Design the rim that joins a bought rubber tyre to a servo's coupler on a climbing robot. Origin in the tyre's middle, z outward along the axle.

- Tyre: 67 mm outside, 25.2 mm wide, for a 52 mm rim, glued. At each edge it has a recess 1.1 mm deep from z 11.1 mm outward.
- Coupler: shoulder 9.5 mm across at z -17.8 mm. From there a 7 mm shank with two flats, 5.5 mm apart, reaches z -3.8 mm.
- An M3 x 25 cap screw, head 5.5 mm, holds the wheel to the servo. Its head must bear at z 0.8 mm.
- The servo ends at z -23.3 mm.
- Torque: 0.34 N m driving, 1.47 N m if the servo stalls. Wheel load: 23 N.
- Light weight matters, as the leg lifts the wheel.
- 40 a year.

Torque enters at the flats and leaves at the glued tyre, so the rim is a hub, five spokes and a thin ring. The ring's wall is 1.8 mm, and the spokes are 6 mm wide and 4 mm thick. All five lie at the outer face, which leaves the inside open and the wheel light.

A lip of 1 mm at the outer edge sits in the tyre's recess and shows when the tyre is fully on. The other edge has no lip, so the tyre slides on from there.

The hub is 14 mm across, but narrows to 9.5 mm where it reaches in to the coupler's shoulder. The wall round the shank is only 1.15 mm there, and a stall test should watch it. Between the shank's end and the screw's head, 4.6 mm of plastic takes the clamping.

It is printed in PETG on its spokes, so they lie flat on the bed. Only the screw's counterbore needs support.

The part in CadQuery (millimetres):

```python
"""Wheel rim. Origin: the tyre's middle, z outward."""

import cadquery as cq

WIDTH = 478.8
TYRE_W = 25.2
RIM_D = 52
WHEEL_X = (WIDTH - TYRE_W) / 2
COUPLER_D, COUPLER_X = 9.5, (203.7, 209, 223)
SHANK_D, SHANK_FLATS = 7, 5.5
RIM_HUB_D, RIM_WALL, SPOKES, SPOKE_W, SPOKE_T, WHEEL_SCREW_X = 14, 1.8, 5, 6, 4, 227.6
CLEAR = {1.6: 1.8, 2: 2.4, 2.5: 2.9, 3: 3.4}

side, neck, r = TYRE_W / 2 - 0.3, COUPLER_X[1] - WHEEL_X, RIM_D / 2 - 0.02

rim = (
    cq.Workplane("XZ")
    .polyline([(r - RIM_WALL, -side), (r - 0.5, -side), (r, -side + 0.5), (r, side - 1.2), (r + 1, side - 1.2), (r + 1, side), (r - RIM_WALL, side)])
    .close()
    .revolve(360, (0, 0), (0, 1))
)
hub = (
    cq.Workplane("XZ")
    .polyline([(0, neck), (COUPLER_D / 2, neck), (COUPLER_D / 2, -side), (RIM_HUB_D / 2, -side + 2), (RIM_HUB_D / 2, side), (0, side)])
    .close()
    .revolve(360, (0, 0), (0, 1))
)
spokes = (
    cq.Workplane("XY", origin=(0, 0, side - SPOKE_T))
    .polarArray((r - 1) / 2, 0, 360, SPOKES)
    .box(r - 1, SPOKE_W, SPOKE_T, centered=(True, True, False))
)
shank_l = COUPLER_X[2] - COUPLER_X[1]
shank = (
    cq.Workplane("XY", origin=(0, 0, neck))
    .circle(SHANK_D / 2 + 0.1)
    .extrude(shank_l)
    .intersect(
        cq.Workplane("XY", origin=(0, 0, neck))
        .rect(2 * SHANK_D, SHANK_FLATS + 0.2)
        .extrude(shank_l)
    )
)

result = (
    hub.union(spokes)
    .union(rim)
    .cut(shank)
    .copyWorkplane(cq.Workplane("XY", origin=(0, 0, side)))
    .pushPoints([(0, 0)])
    .cboreHole(CLEAR[3], 6.4, side + WHEEL_X - WHEEL_SCREW_X)
)
```
